Housing of a hollow servo drive in a robot joint. z = 0 is the mounting face, +z leads to the gear.

- Robot casting: bore of 116 behind z = 0. Twelve M5 screws, class 12.9, on a 132 circle from 15° clamp gear and housing to it; a 4 mm dowel at 0°.
- Gear: 142 across, seated at z = 10 and centred by its bore of 110. Four M5 screws at 30°, 120°, 210° and 300° on the same circle hold it before mounting.
- Stator: 100 across, z = -35 to -9, bonded; windings reach -4.
- Front bearing: 52 x 7, z = -3 to 4, free to slide, with a wave spring in the 1.5 before it.
- Shaft seal: 47 x 4, z = 6 to 10, on a 40 shaft.
- Rear plate at z = -44, with a 100 pilot and three M3 screws on a 108 circle.
- A lip seal for 142 turns round the housing at z = 2 to 8.
- Torque: 484 N m peak.
- 3,000 a year.

Stator, bearing and seal must share one axis, so I let every seat open to the rear and shrink toward the front: 100.06, 52, 47, then a lip of 42. One chucking on a lathe cuts them all. The stator's bore has 0.06 for glue. The bearing's seat is 8.5 long, which holds bearing and spring.

6061-T6 keeps a part that the arm must carry light. Its weakness is wear under the turning lip seal, so the outside is hard anodised. The flange is 10 thick and gives that seal its whole track.

The peak torque asks each of the twelve screws for 484 / 0.066 / 12 = 611 N. With 9 kN of preload and a friction of 0.15 each holds 1,350 N, so the dowel only locates.

Behind the flange the wall is 7.9 thick. That leaves about 2.5 on either side of the rear plate's M3 threads. A pilot of 110, 2 high, centres the gear.

CAD program (CadQuery, mm):

```python
"""Large motor housing."""

import math
import cadquery as cq

LEAD_IN = 0.5
PILOT_PLAY = 0.06  # comes off the spigot
GLUE_GAP = 0.06
PILOT_DEPTH = 3
BEARING_WIDTH = 7
SPRING_GAP = 1.5
GEAR_PILOT = 2

# z = 0 is the mounting face, +z leads to the output.
flange_d, flange_t = 142, 10
body_d = 116
spline_d = 110
mount_circle, mount_count, mount_clearance = 132, 12, 5.5
gear_thread = 5
dowel_d = 4
stator_d, stator_length, end_winding = 100, 36, 5
bearing_bore, bearing_d = 40, 52
shaft_seal_d, shaft_seal_width = 47, 4
plate_thread, plate_pitch, plate_thread_depth, plate_hole_depth = 3, 0.5, 7, 9

front = flange_t + GEAR_PILOT
seal_top = front - 2
spring_top = seal_top - shaft_seal_width - 0.5
bearing_top = spring_top - SPRING_GAP
floor = bearing_top - BEARING_WIDTH
stack_top = floor - 1 - end_winding
rear = floor - stator_length - 2 - PILOT_DEPTH


def chamfered(corners):
    """A closed outline of (a, b) or (a, b, chamfer), with its chamfers cut."""
    outline = []
    for k, corner in enumerate(corners):
        if len(corner) == 2:
            outline.append(corner)
            continue
        for other in (corners[k - 1], corners[(k + 1) % len(corners)]):
            share = corner[2] / math.dist(corner[:2], other[:2])
            outline.append((corner[0] + (other[0] - corner[0]) * share, corner[1] + (other[1] - corner[1]) * share))
    return outline


# Flange and seal track outside; inside, the seats of stator, floating bearing (H7)
# with its wave spring, and shaft seal, all open to the rear.
rim, body, pilot = flange_d / 2, (body_d - PILOT_PLAY) / 2, (spline_d - PILOT_PLAY) / 2
stator, bearing, seal, lip = (stator_d + GLUE_GAP) / 2, bearing_d / 2, shaft_seal_d / 2, bearing_bore / 2 + 1
profile = [
    (lip, front), (pilot, front, LEAD_IN), (pilot, flange_t), (rim, flange_t, LEAD_IN),
    (rim, 0, 0.3), (body, 0), (body, rear, LEAD_IN),
    (stator, rear, LEAD_IN), (stator, stack_top), (stator - 1, stack_top), (stator - 1, floor),
    (bearing, floor, LEAD_IN), (bearing, spring_top), (seal, spring_top, 0.3), (seal, seal_top), (lip, seal_top),
]
housing = cq.Workplane("XZ").polyline(chamfered(profile)).close().revolve(360, (0, 0, 0), (0, 1, 0))

# Flange: mounting screws, gear screws between them, and the dowel on the X axis
housing = (
    housing.copyWorkplane(cq.Workplane("XY", origin=(0, 0, flange_t)))
    .polarArray(mount_circle / 2, 180 / mount_count, 360, mount_count)
    .hole(mount_clearance, flange_t)
    .polarArray(mount_circle / 2, 30, 360, 4)
    .hole(gear_thread, flange_t)
    .pushPoints([(mount_circle / 2, 0)])
    .hole(dowel_d, flange_t)
)

# Rear: tapped blind holes, d across for the thread's length, and the core size below
thread_r, core_r = plate_thread / 2, (plate_thread - plate_pitch) / 2
point = core_r / math.tan(math.radians(140 / 2))
plate_hole = (
    cq.Workplane("XZ")
    .polyline([
        (0, 0), (thread_r, 0), (thread_r, plate_thread_depth), (core_r, plate_thread_depth),
        (core_r, plate_hole_depth), (0, plate_hole_depth + point),
    ])
    .close()
    .revolve(360, (0, 0, 0), (0, 1, 0))
    .val()
)
plate_screws = (
    cq.Workplane("XY", origin=(0, 0, rear))
    .polarArray((body_d + stator_d) / 4, 30, 360, 3)
    .eachpoint(lambda loc: plate_hole.moved(loc), useLocalCoordinates=True)
)

result = housing.cut(plate_screws)
```
